One rover needs the middle part of a twin gearbox. It separates the left and right gear trains and holds the inner ends of their shafts. Two shells close on it, 7.7 mm either side of the middle plane, through the motors' axes. Two 2.9 mm tapping screws hold each shell and reach 6.7 mm into this part.

Datum: the output axis in the middle plane. The mounting plate is 11.5 mm below and ends 7 mm behind the axis. A brass bush of 4.5 mm diameter sits on this axis; its 6.4 x 0.8 mm flange seats from the left at 1.7 mm from the middle, and it takes up to 30 N from each of two shafts. A 2.95 mm idle shaft passes through, 13.4 mm ahead.

On the idle shaft, each side, a crown gear of 10.6 mm radius bears at 2.7 mm from the middle on a ring 0.3 mm high. Its motor pinion pushes it inward, about 10 mm ahead of the shaft. The other gears have 11 mm radius.

The motors' front faces are 30 mm ahead. Cans are 20.1 mm round with flats 15.1 mm apart, 25 mm long; bosses are 6.1 mm. Height is free to 16 mm above the axis.

A single piece in PA12 can combine the dividing wall, the bearing seats and half of each motor's cradle, and powder printing needs no tool or supports for it. The bores that matter are reamed in one jig, so the two shaft lines stay parallel.

The dividing wall is 1.8 mm thick and the outer walls 1.4 mm. The inside roof is 11.6 mm above the axis, 0.6 mm over the gears. Most of the bottom stays open, since the plate lies under it as far as 7 mm behind the output axis. From there to the rear wall 5.6 mm would be open under the gears, narrowed to 2.6 mm by the lower peg boss, and grit could get in. So a floor 1.4 mm thick runs from 6 mm behind the axis to the rear wall, its first 1 mm over the plate; the gears clear it by 0.7 mm. The shells' designer is asked to carry the same floor on to their outer walls. The plate's designer is asked to leave out the 54 grid holes of 3.2 mm under the gear chamber, which would let in grit too.

The bush's seat is 4.44 mm, a 0.06 mm press, in a boss that is cut back on the left for the flange. The idle shaft's seat is 3 mm. A 2 mm stud, 9 mm ahead of it, stands 0.05 mm behind each crown gear's disc and backs it behind the mesh, so the gear cannot tip away from the pinion.

The cans lie 0.3 mm apart, too close for a wall, so their cradles are open between them. Two tapered pegs a side line up each shell, and two screw bosses a side hold it.

CAD program (CadQuery, mm):

```python
"""Case centre. Origin on the output shaft in the robot's middle plane; y is up, z runs along the shafts. It is parted from the shells through the motors' axes."""

import math
import cadquery as cq

LEAD_IN = 0.3
PLATE_T = 3
PLATE_Z = 21
PLATE_TOP = PLATE_Z + PLATE_T
DRIVE_Z = 35.5
MODULE = 0.6
SMALL_TEETH = 10
LARGE_TEETH = 35
CENTRES = MODULE * (SMALL_TEETH + LARGE_TEETH) / 2 - 0.1  # set close: under load the play in the bores opens it by 0.25
SHAFT_SEAT = 3
THRUST_D = 6
THRUST_H = 0.3
CROWN_Y, CROWN_PLAY = 2.7, 0.05  # the mesh presses the crown gear inward, so only this little play is left between it and its seat and stud
BACKING_R, BACKING_D = 9, 2  # a stud behind the mesh keeps the crown gear from tipping: with all play taken up the contact ratio is 1.1
BUSH_D = 4.5
BUSH_FLANGE = 0.8
BUSH_STOP = 1.7
PRESS = 0.06  # the brass bush in reamed nylon
MOTOR_D = 20.1
MOTOR_FLATS = 15.1
MOTOR_L = 25
MOTOR_BOSS_D = 6.1
MOTOR_Y = 7.7
MOTOR_PLAY = 0.1
CASE_FRONT, CASE_REAR, CASE_TOP, CASE_FOOT = -30, 14, 13, PLATE_TOP - DRIVE_Z
CASE_WALL = 1.4
CENTRE_WALL = 1.8
FLOOR_X = 6  # the floor starts here, 1 mm ahead of the plate's rear edge
SLEEVE_L = 13
SLEEVE_WALL = 1.3
TIES = [(-26.3, -8.3), (10.8, 9.8)]
TIE_BOSS_D = 6
TIE_PILOT = 2.2
PEGS = [(-24, 10.7), (11.7, -8.9)]
PEG_D = 2.2
PEG_L = 2
PEG_TAPER = 5
PEG_BOSS_D = 4.2


def block(x0, x1, y0, y1, z0, z1):
    """A box between two corners."""
    return cq.Workplane("XY", origin=(x0, y0, z0)).box(x1 - x0, y1 - y0, z1 - z0, centered=False)


def posts(points, diameter, height):
    """Round posts that stand on the middle plane."""
    return cq.Workplane("XY").pushPoints(points).circle(diameter / 2).extrude(height)


def chamber(z0, z1, inset, foot):
    """The gear chamber, with a round upper rear corner."""
    return (
        block(CASE_FRONT + inset, CASE_REAR - inset, foot, CASE_TOP - inset, z0, z1)
        .edges("|Z and >X and >Y")
        .fillet(3.2 - inset)
    )


def motor_seat():
    """The room for the can, and the hole that centres its boss."""
    front = cq.Workplane("YZ", origin=(CASE_FRONT, 0, MOTOR_Y))
    flats = front.rect(MOTOR_D + 4, MOTOR_FLATS + 2 * MOTOR_PLAY).extrude(-MOTOR_L)
    hole = front.circle(MOTOR_BOSS_D / 2 + MOTOR_PLAY).extrude(CASE_WALL + 0.5, both=True)
    return front.circle(MOTOR_D / 2 + MOTOR_PLAY).extrude(-MOTOR_L).intersect(flats).union(hole)


def dowels(diameter, length):
    tip = diameter / 2 - length * math.tan(math.radians(PEG_TAPER))
    cone = cq.Solid.makeCone(diameter / 2, tip, length)
    return cq.Workplane("XY", origin=(0, 0, MOTOR_Y)).pushPoints(PEGS).eachpoint(lambda loc: cone.moved(loc))


sleeve = MOTOR_D / 2 + MOTOR_PLAY + SLEEVE_WALL
bay_front = CASE_FRONT - SLEEVE_L
hollow_y = (MOTOR_D - 0.2) / 2

case = (
    chamber(0, MOTOR_Y, 0, CASE_FOOT)
    .union(block(bay_front, CASE_FRONT + 1, -sleeve, sleeve, 0, MOTOR_Y))
    .cut(chamber(CENTRE_WALL / 2, MOTOR_Y, CASE_WALL, CASE_FOOT - 1))
    .union(block(FLOOR_X, CASE_REAR, CASE_FOOT, CASE_FOOT + CASE_WALL, 0, MOTOR_Y))  # a short floor keeps grit out behind the plate
    .cut(motor_seat())
    .cut(block(bay_front + CASE_WALL, CASE_FRONT - CASE_WALL, -hollow_y, hollow_y, 0, MOTOR_Y))  # hollow between two cradles
    .cut(block(bay_front - 1, CASE_FRONT, -6.8, 6.8, 0, 1))  # the cans stand flat to flat
)

case = (
    case.union(posts(TIES, TIE_BOSS_D, MOTOR_Y))
    .union(posts([(-CENTRES, 0)], THRUST_D, CROWN_Y - CROWN_PLAY))
    .union(posts([(-CENTRES - BACKING_R, 0)], BACKING_D, CROWN_Y + THRUST_H - CROWN_PLAY))
    .union(posts([(0, 0)], BUSH_D + 2.4, BUSH_STOP + BUSH_FLANGE))
    .union(posts(PEGS, PEG_BOSS_D, MOTOR_Y))
    .union(dowels(PEG_D, PEG_L))
    .edges(">Z")
    .chamfer(LEAD_IN)
)

case = (
    case.cut(posts(TIES, TIE_PILOT, MOTOR_Y))
    .cut(posts([(-CENTRES, 0)], SHAFT_SEAT, MOTOR_Y))
    .cut(posts([(0, 0)], BUSH_D - PRESS, MOTOR_Y))
)
case = case.union(case.mirror("XY"))

top, bore = BUSH_STOP + 2 * BUSH_FLANGE, (BUSH_D - PRESS) / 2  # the left boss is shorter by the bush's flange, and has a lead-in
bush_room = (
    cq.Workplane("XZ")
    .polyline([(0, BUSH_STOP - LEAD_IN), (bore, BUSH_STOP - LEAD_IN), (bore + LEAD_IN, BUSH_STOP), (BUSH_D, BUSH_STOP), (BUSH_D, top), (0, top)])
    .close()
    .revolve(360, (0, 0, 0), (0, 1, 0))
)

result = case.cut(bush_room)
```
